A drive unit hangs on its steering spindle by one pin, lying fore and aft, and rocks 2.5° each way on it. Measured along the pin from the spindle's axis, two bronze bushes in the spindle, bore 16, reach from 6 to 23.7 on each side. The unit's two cross plates have reamed 16 mm holes from 24 to 30.

The pin goes in from behind, through a 24 mm hole in an end plate whose inner face is at 144, before the motors are mounted. The rear motor's barrel, 88 across, then lies in its way: its axis runs crosswise, 93 behind the spindle's and 25 above the pin's. The pin must stay put in service and come out again for repair.

It carries 590 N of wheel load. When the wheels drive against the steering stop, it also passes 47 N m about the vertical axis. The place is dusty and near the floor. One per vehicle, 150 a year.

The steering torque governs. On plates 54 apart it makes 870 N at each end, and with half the wheel load 919 N. That acts 12 mm from the middle of the bush: 11 N m, or 28 MPa in a solid 16 mm pin. The pressure in the 6 mm plates is about 10 MPa.

I turn the pin from C45 bar to 15.92, which leaves 0.08 in the reamed holes, so that it slides in and the unit rocks freely.

A head on one end and a clip on the other hold it without any thread that rocking could loosen. The head is 21.9 across, to pass the 24 mm hole, and 3 thick. The groove is 12 in diameter, for a standard E-clip, and starts 0.6 beyond the second plate, so that the plates are never clamped. The whole pin is 67.9 long, and blackened.

With the rear motor in place the pin backs out only about 18 mm, and it needs 65. For repair, that motor's chain and sprocket come off first, then the motor, and then the clip and the pin.

The part in build123d (millimetres):

```python
"""Rocker pin. z runs forward from the head's underside, which lies on the rear plate, 30 behind the spindle's axis."""

from build123d import *

PLATE = 6
ROCKER_D = 16
CROSS_V = 24
E_CLIP_PLAY = 0.6


def half_section(*corners):
    """Half section of a round piece: corners (diameter, z), or (diameter, z, chamfer)."""
    spots = [Vector(c[0] / 2, c[1]) for c in corners]
    points = []
    for k, (corner, spot) in enumerate(zip(corners, spots)):
        neighbours = (spots[k - 1], spots[(k + 1) % len(spots)])
        points += [spot + (n - spot).normalized() * corner[2] for n in neighbours] if len(corner) > 2 else [spot]
    with BuildSketch(Plane.XZ) as section:
        Polygon(*points, align=None)
    return section.sketch


d = ROCKER_D - 0.08
grip = 2 * (CROSS_V + PLATE)

groove = grip + E_CLIP_PLAY
with BuildPart() as pin:
    revolve(half_section((0, -3), (d + 6, -3, 0.5), (d + 6, 0), (d, 0), (d, groove), (12, groove), (12, groove + 1.35), (d, groove + 1.35), (d, groove + 4.3, 0.8), (0, groove + 4.3)))

result = pin.part
```
